When a crane's arm is drawn in, a square rod 47.6 mm wide leans back toward the edge of a 19 mm plate. A bought buffer, 25 mm across with an M6 stud, must stop it, and a limit switch with an M12 bush and 14 mm hexagon nuts must feel it just before. Design the part that carries both on that edge. Taking the rod's middle as zero, the edge has M6 threads 48 mm to each side and lies in a notch 144 mm wide with 15 mm corner radii. A recess for the switch's body opens in the edge from −16 to +40 mm. A hard knock may reach 5 kN. Forty a year are needed.

Both devices have to face the same narrow rod, so their spacing settles the layout. The buffer goes at −10 mm and the switch at +12 mm, and both lie wholly within the rod's 47.6 mm. Between the buffer's rim and the corner of the switch's nut there is still over 1 mm.

The pad is 19.05 × 6.35 mm flat bar in S235, as wide as the plate is thick. It needs only sawing, drilling and tapping. At 114 mm long it ends where the notch's corner radii begin, and so lies flat. Two 6.6 mm holes take the screws, an M6 thread the buffer and a 12.5 mm hole the switch.

The pad rests on solid steel except across the recess. The buffer therefore sits at the recess's end, where the span bends least. Its stress there under 5 kN is still to be tested.

The part in OpenSCAD (millimetres):

```openscad
// Buffer pad.
// Carries the rod's buffer and its switch.

$fn = 96;

T6 = 6.35;
T19 = 19.05;
CLEAR_M6 = 6.6;  // ISO 273
ROD_BUFFER_Y = -10;
ROD_SWITCH_Y = 12;
BUFFER_PAD = [114, T19, T6];
BUFFER_PAD_SCREW_Y = 48;
LIMIT_HOLE = 12.5;
eps = 0.01;

module holes(d, places) {
    for (p = places)
        translate([p[0], p[1], -eps])
            cylinder(d = d, h = T6 + 2 * eps);
}

module buffer_pad() {
    difference() {
        translate([-BUFFER_PAD[0] / 2, -BUFFER_PAD[1] / 2, 0])
            cube(BUFFER_PAD);
        holes(CLEAR_M6, [for (s = [-1, 1]) [s * BUFFER_PAD_SCREW_Y, 0]]);
        holes(6, [[ROD_BUFFER_Y, 0]]);
        holes(LIMIT_HOLE, [[ROD_SWITCH_Y, 0]]);
    }
}

buffer_pad();
```
